- Shields the end of a quadcopter arm, and the motor screws beneath it, when the craft falls: 0.75 kg from 1 m, 7.4 J.
- Datum: motor axis, x outward.
- Arm end: 5.5 thick, symmetric, corners (23.5, 0, R6.3), (7.7, ±10.9, R5), (0.3, ±9.8, R14), (−6.8, ±12.6, R4.5), (−21, ±4.7, R24). It has a 5 mm hole at (12, 0) and a 7.5 mm bore on the motor axis, for the motor's shaft end.
- Motor screws: M3x8 from below, on 16 or 19 circles at 45° to x, heads 5.7 × 1.65. At least two must clamp the motor hard to the arm.
- Ground is 5 below the arm's underside; nothing may rise above its top.
- Must stay on before the motor is fitted.
- 4,000 a year, outdoors.

Soft TPU takes the blow without cracking, and 4,000 a year justifies a mould. The guard is a tray: a 3 mm floor and a rim about 2.2 thick, flush with the arm's top. Outside and pocket have 0.6° of draft. The rim ends in ramps, where the mould parts.

Before the motor is on, grip holds it. The pocket is 0.25 tight on each side, and a 5.3 peg plugs the 5 mm hole.

Afterwards the motor screws hold it. Two opposite slots, 6 wide, go right through, so those heads bear on the arm and clamp the motor hard. The other two keep a 0.8 lip with a 3.2 slot, and their heads press the guard on. Their screws reach only 8 − 5.5 − 0.8 = 1.7 into the motor. These two heads set the floor's thickness: they end 0.8 + 1.65 = 2.45 below the arm, so they would stand 0.45 out of a 2 mm floor, and on a stone could strike before it does. In the 3 mm floor they lie 3 − 2.45 = 0.55 inside, and it still clears the ground by 5 − 3 = 2.

The model, in build123d:

```python
"""Arm guard. About the motor's axis, like the arm."""

import math
from build123d import *

ARM_T = 5.5
M3_CLEAR = 3.2
MOTOR_CIRCLES, MOTOR_BORE = (16, 19), 7.5  # 16 and 19 motor patterns, M3
TIP_HOLE_D, TIP_HOLE_AT = 5, 12
MOTOR_PAD = [(23.5, 0, 6.3), (7.7, 10.9, 5), (0.3, 9.8, 14), (-6.8, 12.6, 4.5), (-21, 4.7, 24)]
DRAFT = 0.6
GUARD_WALL, GUARD_FLOOR = 2, 3  # the floor is deeper than the lip and a 1.65 screw head under it
GUARD_RIM_END, GUARD_END, GUARD_END_R = -9.8, -14.5, 3  # the rim ramps down to the floor between these
GUARD_GRIP = 0.25  # each side of the rim is stretched this much by the motor pad
HEAD_ROOM = 6  # slots in the floor for the motor screws' heads: two opposite ones pass through and bear on the arm
GUARD_LIP = 0.8  # is left under the other two heads, which hold the guard on
PEG_GRIP, PEG_H = 0.3, 2  # a peg, this much over size, plugs the foot of the arm's tip hole
LEAD_IN = 0.4  # at the pocket's mouth and on the peg


def outline(corners, radius=0):
    """A sketch of straights and corner radii; radius is for corners that give none."""
    with BuildSketch(mode=Mode.PRIVATE) as sketch:
        with BuildLine():
            FilletPolyline([c[:2] for c in corners], radius=[c[2] if len(c) > 2 else radius for c in corners], close=True)
        make_face()
    face = sketch.face()
    return face if face.normal_at().Z > 0 else -face


STANDING = (Align.CENTER, Align.CENTER, Align.MIN)


def motor_holes(slot_width, slots=4):
    """The motor's bore and its four slots, or two opposite ones."""
    small, large = MOTOR_CIRCLES
    with BuildSketch(mode=Mode.PRIVATE) as sketch:
        Circle(MOTOR_BORE / 2)
        with PolarLocations((small + large) / 4, slots, start_angle=45):
            SlotCenterToCenter((large - small) / 2, slot_width)
    return sketch.sketch


def motor_pad():
    """The arm's tip, closed off at its neck."""
    x, y, _ = MOTOR_PAD[-1]
    return outline(MOTOR_PAD[:-1] + [(x, y, 0), (x, -y, 0)] + [(x, -y, r) for x, y, r in MOTOR_PAD[-2:0:-1]])


def guard_body():
    """The guard's outside, before its pocket and ramps are cut."""
    with BuildPart() as body:
        with BuildSketch(Plane.XY.offset(GUARD_FLOOR + ARM_T)) as plan:
            add(motor_pad())
            offset(amount=GUARD_WALL)
            split(bisect_by=Plane.YZ.offset(GUARD_END), keep=Keep.TOP)
            fillet(plan.vertices().group_by(Axis.X)[0], GUARD_END_R)
        extrude(amount=GUARD_FLOOR + ARM_T, dir=(0, 0, -1), taper=DRAFT)
    return body.part


def head_pockets():
    """The room under the guard's lips, for the motor's shaft end and its screws' heads."""
    with BuildPart(mode=Mode.PRIVATE) as pockets:
        with BuildSketch():
            add(motor_holes(HEAD_ROOM))
        extrude(amount=GUARD_FLOOR - GUARD_LIP)
    return pockets.part


height, slope = GUARD_FLOOR + ARM_T, math.tan(math.radians(DRAFT))
with BuildPart() as guard:
    add(guard_body())
    with BuildSketch(Plane.XY.offset(GUARD_FLOOR)):
        add(motor_pad())
        offset(amount=-GUARD_GRIP)
    extrude(amount=ARM_T, taper=-DRAFT, mode=Mode.SUBTRACT)
    with BuildSketch(Plane.XY.offset(height - LEAD_IN)):
        add(motor_pad())
        offset(amount=(ARM_T - LEAD_IN) * slope - GUARD_GRIP)
    extrude(amount=LEAD_IN, taper=-45, mode=Mode.SUBTRACT)
    with BuildSketch(Plane.XZ):
        Polygon((GUARD_END, GUARD_FLOOR), (GUARD_RIM_END, height), (GUARD_END, height), align=None)
    extrude(amount=MOTOR_CIRCLES[1], both=True, mode=Mode.SUBTRACT)
    add(head_pockets(), mode=Mode.SUBTRACT)
    with BuildSketch():
        add(motor_holes(M3_CLEAR))
        add(motor_holes(HEAD_ROOM, slots=2))
    extrude(amount=GUARD_FLOOR, mode=Mode.SUBTRACT)
    with Locations((TIP_HOLE_AT, 0, GUARD_FLOOR)):
        Cylinder((TIP_HOLE_D + PEG_GRIP) / 2, PEG_H, align=STANDING)
    chamfer(guard.edges(Select.LAST).sort_by(Axis.Z)[-1], LEAD_IN)

result = guard.part
```
